Design the inner panel that closes the back of the evaporator's hollow door. Quantity: 200 a year.

All positions are from the window's centre, across and up, seen from the front. The panel is fixed for good inside the door shell's rim, which measures from -141.8 to 142.8 across and from -209.8 to 155.8 up. After that nobody can reach the inside.

These are screwed on from behind with M3:
- two hinges, at -130 across and -161, -141, 84 and 104 up
- a catch, at 133 across and -54.5 and -3.5 up
- a flat plate that clamps the glass and covers the middle, at ±105 across and -137, -27 and 83 up

The handle's two M4 screws pass right through at 133 across, -77 and 19 up. Round each of them a steel spacer tube, 8 mm across, 5 mm in the bore and 14.6 mm long, is tacked to the panel's inside before the door is closed, so that the screws can't squeeze the hollow door. The glass, 172 x 248 mm with 20 mm corners, goes in from behind after painting.

The hand pulls with up to 30 N; a hinge sees about 50 N.

Everything on the back of the door hangs on this sheet, and its inside is out of reach once it is welded in. So every M3 screw gets a self-clinching nut, pressed in beforehand. There are twelve, in 4.2 mm holes: four for the hinges, two for the catch and six for the clamping plate. Their bodies lie inside the door, which leaves the back flat for the parts that bear on it.

The panel is a flat laser-cut blank of 1.2 mm DC01, powder coated with the welded door. At 284 x 365 mm it leaves 0.3 mm to the shell's rim on every side. Folds vary by a few tenths of a millimetre, so a blank that filled the rim's 284.6 x 365.6 mm wouldn't go into a tight one. Its edge can still be stitched all round, because the stitches bridge that gap. It needs no folds, because the rim stiffens it.

The opening is 178 x 254 mm with 23 mm corners. That gives the glass 3 mm on every side, so it can be fitted after painting and replaced later. The handle's screws need no thread here and pass through two 4.5 mm holes.

The part in FreeCAD (millimetres):

```python
"""Door panel. x = 0 is the window's centre, z = 0 lies 226 below it, and y runs aft from the door's front."""

import FreeCAD as App
import Part
from FreeCAD import Vector

AFT = Vector(0, 1, 0)
T = 1.2  # sheet
LEFT, JAMB = -143, 146
SILL, LINTEL = 15, 385
DOOR_T = 17
DOOR_PLAY = 2
RIM_GAP = 0.3  # on every side, so that the panel enters a tightly folded rim
DOOR_Z = (SILL + LINTEL - DOOR_PLAY) / 2
WINDOW_Z = 226
PANE = (172, 248, 20)
GASKET = (210, 344, 36)
HINGE_X = LEFT
HINGE_ZS = (75, 320)
LEAF_HOLES = [(13, -10), (13, 10)]
CATCH_X, CATCH_Z, CATCH_PITCH, HANDLE_PITCH = 133, 197, 51, 96

DOOR_HINGE_SCREWS = [(HINGE_X + x, hinge_z + z) for hinge_z in HINGE_ZS for x, z in LEAF_HOLES]
CATCH_SCREWS = [(CATCH_X, CATCH_Z + s * CATCH_PITCH / 2) for s in (-1, 1)]
HANDLE_SCREWS = [(CATCH_X, CATCH_Z + s * HANDLE_PITCH / 2) for s in (-1, 1)]
MIRROR_SCREWS = [(s * GASKET[0] / 2, DOOR_Z + z) for s in (-1, 1) for z in (-110, 0, 110)]
M3_NUTS = DOOR_HINGE_SCREWS + CATCH_SCREWS + MIRROR_SCREWS


def holes(places, d, reach=5):
    return [Part.makeCylinder(d / 2, 2 * reach, Vector(x, DOOR_T - reach, z), AFT) for x, z in places]


def slab(xs, ys, zs):
    return Part.makeBox(xs[1] - xs[0], ys[1] - ys[0], zs[1] - zs[0], Vector(xs[0], ys[0], zs[0]))


def rounded(x, y, z, size, depth, grow=0):
    """A rectangle (width, height, corner radius) centred on x and z, grown all round, extruded aft from y."""
    width, height = size[0] + 2 * grow, size[1] + 2 * grow
    block = Part.makeBox(width, depth, height, Vector(x - width / 2, y, z - height / 2))
    corners = [e for e in block.Edges if e.BoundBox.XLength < 0.01 and e.BoundBox.ZLength < 0.01]
    return block.makeFillet(size[2] + grow, corners)


inset = T + RIM_GAP
panel = slab((LEFT + inset, JAMB - DOOR_PLAY - inset), (DOOR_T - T, DOOR_T), (SILL + inset, LINTEL - DOOR_PLAY - inset))
panel = panel.cut(rounded(0, DOOR_T - T, WINDOW_Z, PANE, T, 3))
panel = panel.cut(holes(HANDLE_SCREWS, 4.5) + holes(M3_NUTS, 4.2))

result = panel
Part.show(result)
```
